Joins a stepper motor to a linear stage, in line with its screw, and houses the coupling.

Datum: the end plate's outer face and the screw axis; angles from horizontal, counterclockwise as seen from the motor.

- Plate: 41.96 mm spigot, 8.5 long. M4 screws on a 52 mm circle at 30, 150, 210 and 330° reach 8 mm in. A 4 mm dowel at 0° on the same circle stands out 4 mm.
- Motor face at 59: pilot 36 × 1.6, four M4 screws on a 50 mm square.
- Inside: a 41 mm retainer to 13.5, then a 25 mm coupling from 22 to 52.
- Keys must reach an M3 set screw at 17, 155°, which goes in from outside, and a clamp screw at 27, entered from the 0° side, 8.5 below the axis.
- Room: 26 above the axis beside the plate; the bed is 46 below.
- Loads: 3 N m; motor of 1.3 kg.
- 600 a year.

Motor and screw must share one axis, so the neck and both pilots are turned in a single chucking, from 6061. The flange and flats are milled afterwards.

A 42 mm bore fits the spigot and runs on past retainer and coupling. It ends in a 4 mm ring with the motor's 36 mm pilot.

The neck is 59.5 mm round, which leaves 8.75 mm of wall for the M4 threads. Flats 26 mm above and below the axis bring its top flush with the plate. The flange is 60 mm square and 12 mm thick, threaded right through for the motor's screws.

A 3.5 mm hole lets the M3 set screw in, and a 4 mm hole takes the key for the coupling. The dowel's hole is 4.3 mm: it only sets the angle, since the spigot does the centring.

The part in CadQuery (millimetres):

```python
"""Motor bracket. z runs from the end plate's outer face toward the motor, on the screw axis; y is up and x points to 0°."""

from math import cos, radians, sin
import cadquery as cq

BODY_L = 700
BODY_H = 72
AXIS_Z = 46
LEAD_IN = 0.5  # chamfer of seats, spigots and shaft ends
PITCH = {3: 0.5, 4: 0.7, 5: 0.8, 6: 1.0}
DOWEL_SLIP_DEPTH = 5
DOWEL_CLOCK = 4.3  # drilled hole for a dowel that only clocks a piloted piece
PLATE_T = 15
SPIGOT_D = 42
SPIGOT_L = 8.5
NOSE_L = 2
RETAINER_GAP = 0.5
SPACER_L = 6
LOCK_L = 8
NECK_D, NECK_L, FLANGE_T, FLANGE_R = 59.5, 47, 12, 4
KEY_HOLE_D, KEY_HOLE_ANGLE = 3.5, 155
PILOT_L = 4
NECK_CIRCLE = 52
NECK_ANGLES = (30, 150, 210, 330)
NECK_THREAD = 9.5
HUB_HOLE_D = 4  # in the neck's 0° side, for a key to retighten the coupling's hub on the screw once the stage is mounted
HUB_L = 10
COUPLING_SCREW_Y = 8.5
MOTOR_W = 60
MOTOR_HOLES = 50
MOTOR_PILOT_D = 36


def polar(diameter, angles):
    return [(diameter / 2 * cos(radians(a)), diameter / 2 * sin(radians(a))) for a in angles]


NECK_SCREWS = polar(NECK_CIRCLE, NECK_ANGLES)
NECK_DOWEL = (NECK_CIRCLE / 2, 0)
NECK_FLAT = BODY_H - AXIS_Z
BRACKET_L = NECK_L + FLANGE_T
BRACKET_X = BODY_L + PLATE_T
RETAINER_X = BRACKET_X + SPIGOT_L + RETAINER_GAP - NOSE_L
LOCK_X = RETAINER_X + SPACER_L
STUB_X = LOCK_X + LOCK_L + 1
KEY_HOLE_Z = LOCK_X + LOCK_L / 2 - BRACKET_X
HUB_HOLE_Z = STUB_X + HUB_L / 2 - BRACKET_X


def drilled(body, origin, normal, diameter, depth):
    """Drill into the body from origin, against the normal."""
    plane = cq.Plane(origin=origin, normal=normal)
    return body.cut(cq.Workplane(plane).circle(diameter / 2).extrude(-depth))


neck = (
    cq.Workplane("XY")
    .circle(NECK_D / 2)
    .extrude(NECK_L)
    .intersect(cq.Workplane("XY").box(NECK_D + 2, 2 * NECK_FLAT, NECK_L, centered=(True, True, False)))
)
flange = (
    cq.Workplane("XY", origin=(0, 0, NECK_L))
    .box(MOTOR_W, MOTOR_W, FLANGE_T, centered=(True, True, False))
    .edges("|Z")
    .fillet(FLANGE_R)
)

# NEMA 24: 36 pilot, M4 on a 50 square
bore = (
    cq.Workplane("XZ")
    .polyline([
        (0, 0),
        (SPIGOT_D / 2 + LEAD_IN, 0),
        (SPIGOT_D / 2, LEAD_IN),
        (SPIGOT_D / 2, BRACKET_L - PILOT_L),
        (MOTOR_PILOT_D / 2, BRACKET_L - PILOT_L),
        (MOTOR_PILOT_D / 2, BRACKET_L - LEAD_IN),
        (MOTOR_PILOT_D / 2 + LEAD_IN, BRACKET_L),
        (0, BRACKET_L),
    ])
    .close()
    .revolve(360, (0, 0), (0, 1))
)

bracket = (
    neck.union(flange)
    .cut(bore)
    .faces(">Z")
    .workplane(origin=(0, 0, BRACKET_L))
    .rarray(MOTOR_HOLES, MOTOR_HOLES, 2, 2)
    .hole(4, FLANGE_T)
    .faces("<Z")
    .workplane(origin=(0, 0, 0))
    .pushPoints(NECK_SCREWS)
    .cboreHole(4 - PITCH[4], 4, NECK_THREAD, NECK_THREAD + 3 * PITCH[4])
    .faces("<Z")
    .workplane(origin=(0, 0, 0))
    .pushPoints([NECK_DOWEL])
    .hole(DOWEL_CLOCK, DOWEL_SLIP_DEPTH)
)

(u, v), = polar(NECK_D, [KEY_HOLE_ANGLE])
bracket = drilled(bracket, (u, v, KEY_HOLE_Z), (u, v, 0), KEY_HOLE_D, NECK_D / 4)  # reaches the lock nut's set screw
bracket = drilled(bracket, (NECK_D / 2, -COUPLING_SCREW_Y, HUB_HOLE_Z), (1, 0, 0), HUB_HOLE_D, NECK_D / 4)

result = bracket
```
